The turning column of a cleanroom robot is bolted to its drive from inside, through a round opening in its top. Once the bolts are tight the opening must be shut, and opened again only for service.

Positions are from the column's turning axis; heights are from the seat face, which looks up.
- Opening: 74 mm across.
- Seat: a machined recess 94 mm across. Its wall is only about 4.9 mm high at the front, where the casting slopes away.
- Four M4 threads on an 83 mm circle, at 45° to the front.
- A gasket, 0.8 mm thick when squeezed, lies on the seat.
- The robot's arm is 30 mm above the seat when upright. Swung fully forward, it comes down to about 10 mm above the seat at the front of the recess.
- No load but a hand's pressure in cleaning.
- Motor cables on a 320 V DC supply run beneath the opening, so the lid must be earthed, through its screws.
- IP54; the surface is wiped with alcohol and must not shed.

Yearly need: 400.

The lid carries nothing, so it only has to stay flat between four screws and lie low in its recess. A plain disc of 2 mm 5052-H32 aluminium does both. On the squeezed gasket its top is 2.8 mm above the seat, about 2 mm below the recess's lowest edge, so no rim stands up to catch a wiping cloth.

Its diameter is 92 mm. That leaves 1 mm all round for fitting and covers 9 mm of seat beyond the opening. Four 4.5 mm holes on the 83 mm circle take M4 screws and are the only other features.

The disc is laser cut, tumbled to remove the burr and painted, which gives a closed surface for alcohol wiping. The paint is kept off under the four screw heads: the gasket insulates the lid, and only the screws earth it. Pressing a raised rim would stiffen it, but with no load there is no need for the tool.

The model, in CadQuery:

```python
"""Column lid. z = 0 is its underside, 0.8 mm above the seat on the squeezed gasket; the turning axis is x = y = 0, and x points to the front."""

import cadquery as cq

CLEARANCE = {3: 3.4, 4: 4.5, 5: 5.5, 6: 6.6, 8: 9, 10: 11}
LID_D = 92
LID_THICK = 2

plate = (
    cq.Workplane("XY")
    .circle(LID_D / 2)
    .extrude(LID_THICK)
    .faces(">Z")
    .workplane(origin=(0, 0, LID_THICK))
    .polarArray(83 / 2, 45, 360, 4)
    .hole(CLEARANCE[4])
)

result = plate
```
